Between a monitor's tilt joint and its turning joint we need one bracket. Work from the tilt axis.

Tilt side: it straddles a knuckle 33 mm wide, with a friction disc 2 mm thick and 20 mm across on each side, all squeezed by an M8 bolt. The knuckle's nose has a radius of 11 mm, and a 13 mm spacer tube lies on the axis between its cheeks. The knuckle's corners strike the bracket to stop the tilt at 45°, when they reach 13 mm in front of the axis.

Turning side: a rivet with a 10 mm shoulder passes through, square to the tilt axis. In front lies a 24 mm friction disc. Behind, springs and rivet head stand 5.5 mm towards the axis. They press with 2 kN.

The screen weighs 80 N, 60 mm ahead of the axis. Yearly need: 100,000.

Both joints fit on a single U of 2.5 mm S355: the cheeks take the tilt bolt, the web takes the rivet. A progressive die makes it, piloted in the rivet's hole.

The web's inner face is 13 mm from the axis. That is where the knuckle's corners must land, and it also suits the rivet: the spacer's surface is 6.5 mm from the axis and the rivet stack needs 5.5 mm, so 1 mm remains.

Knuckle and discs add up to 37 mm. The cheeks stand 37.4 mm apart so that the discs slide in, and they are thin enough for the bolt to spring them shut. Its holes are 8.3 mm.

The web is 32 mm high, which supports the whole 24 mm disc, and its 10.2 mm hole turns freely on the shoulder. The cheeks keep the same height and run 19 mm past the axis, so the 20 mm discs are fully covered. Corners are rounded to 3 mm.

CAD program (CadQuery, mm):

```python
"""Tilt bracket."""

import cadquery as cq

SHEET, SHEET_R = 2.5, 2  # thickness and inner bend radius
TILT_HOLE = 8.3
KNUCKLE_W = 33
BRACKET_H, BRACKET_TAIL, CHEEK_CORNER = 32, 19, 3
BRACKET_REACH = 13
DISC_T = 2
BRACKET_PLAY = 0.4
SWIVEL_HOLE = 10.2
BRACKET_GAP = KNUCKLE_W + 2 * DISC_T + BRACKET_PLAY


def bent_block(reach, height, r):
    """A block from the tail to x = reach, its two edges there rounded to r."""
    return (
        cq.Workplane("XY")
        .box(BRACKET_TAIL + reach, BRACKET_H, height, centered=(False, True, True))
        .translate((-BRACKET_TAIL, 0, 0))
        .edges("|Y and >X")
        .fillet(r)
    )


# A U of sheet, its pivot along z and its web at x = BRACKET_REACH
u = bent_block(BRACKET_REACH + SHEET, BRACKET_GAP + 2 * SHEET, SHEET_R + SHEET).cut(
    bent_block(BRACKET_REACH, BRACKET_GAP, SHEET_R)
)
u = u.edges("|Z and <X").fillet(CHEEK_CORNER)

tilt_holes = cq.Workplane("XY").circle(TILT_HOLE / 2).extrude(BRACKET_GAP, both=True)
swivel_hole = cq.Workplane("YZ").circle(SWIVEL_HOLE / 2).extrude(BRACKET_REACH + 2 * SHEET)

result = u.cut(tilt_holes).cut(swivel_hole)
```
